An oil pump rides on the carriage of a robot track, and this part holds it upright above the deck. The pump weighs about 4 kg when full. Its flat back has two M6 threads 100 mm apart, 227 mm above the deck. Its tank is 142 mm wide, reaches 114 mm forward of the back and ends 50 mm above the deck. The deck offers two M8 threads, also 100 mm apart, 65 mm in front of the pump's back. The carriage may stop from 1 m/s within 50 mm, in the direction of the pump's width. It works indoors among oil and dust; the yearly need is 100.

One folded angle does the job: an upright web behind the pump and a foot beneath its tank, so the stand takes hardly more deck than the pump. It is laser-cut from 5 mm S235, folded, tumbled and powder-coated.

The web is 140 mm wide and 240 high, which leaves 13 mm above the centres of the 6.6 mm holes for the pump. The foot is 115 mm long and has two 9 mm holes. Between foot and tank there are 45 mm, so the foot is screwed down before the pump is hung on.

The pump's weight acts about 60 mm in front of the web: 4 × 9.81 × 0.06 = 2.4 Nm, or 4 MPa in the 5 mm sheet. A hard stop brings 4 × 10 = 40 N, along the web's width, where it is stiffest.

The model, in CadQuery:

```python
"""Pump stand, drawn lying on its back: y is the height above the deck, z points forward from the web's rear face, and the pump's back lies at z = 5."""

import cadquery as cq

CLEAR = {3: 3.4, 4: 4.5, 5: 5.5, 6: 6.6, 8: 9, 10: 11, 12: 13.5, 16: 17.5, 20: 22}

PUMP_SCREWS = (-50, 50)
STAND_H = 240
t, leg = 5, 115
x0, x1 = -70, 70
web_holes = [(x, STAND_H - 13) for x in PUMP_SCREWS]
leg_holes = [(x, 70) for x in PUMP_SCREWS]
inner, outer = 1.5 * t, 2.5 * t

stand = (
    cq.Workplane("YZ", origin=(x0, 0, 0))
    .polyline([(0, 0), (STAND_H, 0), (STAND_H, t), (t, t), (t, leg), (0, leg)])
    .close()
    .extrude(x1 - x0)
    .edges(cq.selectors.NearestToPointSelector((0, 0, 0)))
    .fillet(outer)
    .edges(cq.selectors.NearestToPointSelector((0, t, t)))
    .fillet(inner)
)

leg_drills = cq.Workplane("XZ").pushPoints(leg_holes).circle(CLEAR[8] / 2).extrude(t + 1, both=True)
web_drills = cq.Workplane("XY").pushPoints(web_holes).circle(CLEAR[6] / 2).extrude(t + 1, both=True)

result = stand.cut(leg_drills).cut(web_drills)
```
